- Datum: the axis of a 40 × 40 × 2 mm mild steel tube, the upright of a reception robot.
- Job: closes the tube's top and carries the shoulder beam, which must come off again.
- The joint with the tube is never undone, and the finished column must not rust.
- Beam: 5 mm steel, lying flat on the part, with 5.5 mm holes at (±30, ±30).
- Screws can be reached from above only.
- Worst load: 150 N down on one arm, 276 mm from the axis, which is 41 N m sideways.
- Needed: 120 a year, for dry rooms.

Because there is no access from below, the threads belong in this part. Four M5 threads in a 5 mm S235 plate hold one diameter of thread each. The load asks little of them: 41 N m over 60 mm is 690 N, shared by two screws.

The plate overhangs the tube by 19 mm on each side. The screws stand 10 mm outside the tube's faces, so their tips pass beside the wall, and the plate bends with 690 × 10 / 325 = 21 MPa.

It is 78 mm square with 8 mm corners, which leaves 9 mm from each screw's centre to the edge. A 12 mm hole in the middle lets gas out of the tube during welding and coating.

Laser cutting and tapping make it; the threads are masked from the powder.

The model, in OpenSCAD:

```openscad
// Column head.

$fn = 96;

SIDES = [1, -1];  // the robot's left (+x) and right

PLATE = 5;
COLUMN_HEAD = [78, 78];
HEAD_BOLTS = [60, 60];

module grid(size) {
    for (i = SIDES, j = SIDES)
        translate([i * size[0] / 2, j * size[1] / 2])
            children();
}

module rectangle_rounded(size, r) {
    offset(r = r)
        square([size[0] - 2 * r, size[1] - 2 * r], center = true);
}

linear_extrude(PLATE)
    difference() {
        rectangle_rounded(COLUMN_HEAD, 8);
        circle(d = 12);
        // Threads stand at their major diameter.
        grid(HEAD_BOLTS)
            circle(d = 5);
    }
```
